A 3 mm radiator sheet of about 1.5 kg stands on four supports over the roof of a satellite's instrument bay. Its underside must lie 40 above the roof's face, and at each support an M4 x 50 screw passes down through the sheet into a thread in the 4 mm roof. Besides 6 g at launch, expect somebody to lean on the sheet's edge with 150 N. One satellite a year makes four supports.

The screw already ties sheet to roof, so the support only has to keep them 40 apart and stay upright. A plain tube round the screw does both, and needs no thread of its own.

I make it 12 across with a 4.5 bore. A sideways push of 150 N shared by four posts gives 37 N × 40 = 1.5 N m at each foot, about 9 MPa in this section. The end faces are wider than the M4 head, so the clamped post resists tipping better than the screw alone.

Round 6061 bar is sawn to length, drilled through and left bare. Both ends are square and alike, so it cannot be fitted the wrong way up.

CAD program (build123d, mm):

```python
"""Radiator post."""

import math
from build123d import *

CLEARANCE = {3: 3.4, 4: 4.5, 5: 5.5, 6: 6.6, 8: 9, 10: 11}
RADIATOR_POST = (12, 40)


def turning(a, b, c):
    """Degrees by which a line turns left at b."""
    p, q = Vector(b) - Vector(a), Vector(c) - Vector(b)
    return math.degrees(math.atan2(p.cross(q).Z, p.dot(q)))


def corners_at(sketch, *spots):
    return [v for v in sketch.vertices() if any(math.dist((v.X, v.Y), spot) < 0.01 for spot in spots)]


def section(*corners, lead_in=0.5):
    """Half section (r, z) of a turned piece, anticlockwise; its outer square corners are chamfered."""
    outer = [b for a, b, c in zip(corners[-1:] + corners, corners, corners[1:] + corners[:1]) if b[0] and turning(a, b, c) > 80 and min(math.dist(a, b), math.dist(b, c)) > 2.5 * lead_in]
    with BuildSketch(Plane.XZ) as half:
        Polygon(*corners, align=None)
        if lead_in and outer:
            chamfer(corners_at(half, *outer), lead_in)
    return half.sketch


def sleeve(r0, r1, z0, z1, lead_in=0):
    return section((r0, z0), (r1, z0), (r1, z1), (r0, z1), lead_in=lead_in)


r0 = CLEARANCE[4] / 2
r1 = RADIATOR_POST[0] / 2
z0 = 0
z1 = RADIATOR_POST[1]
lead_in = 0

with BuildPart() as part:
    revolve(sleeve(r0, r1, z0, z1, lead_in), Axis.Z)

result = part.part
```
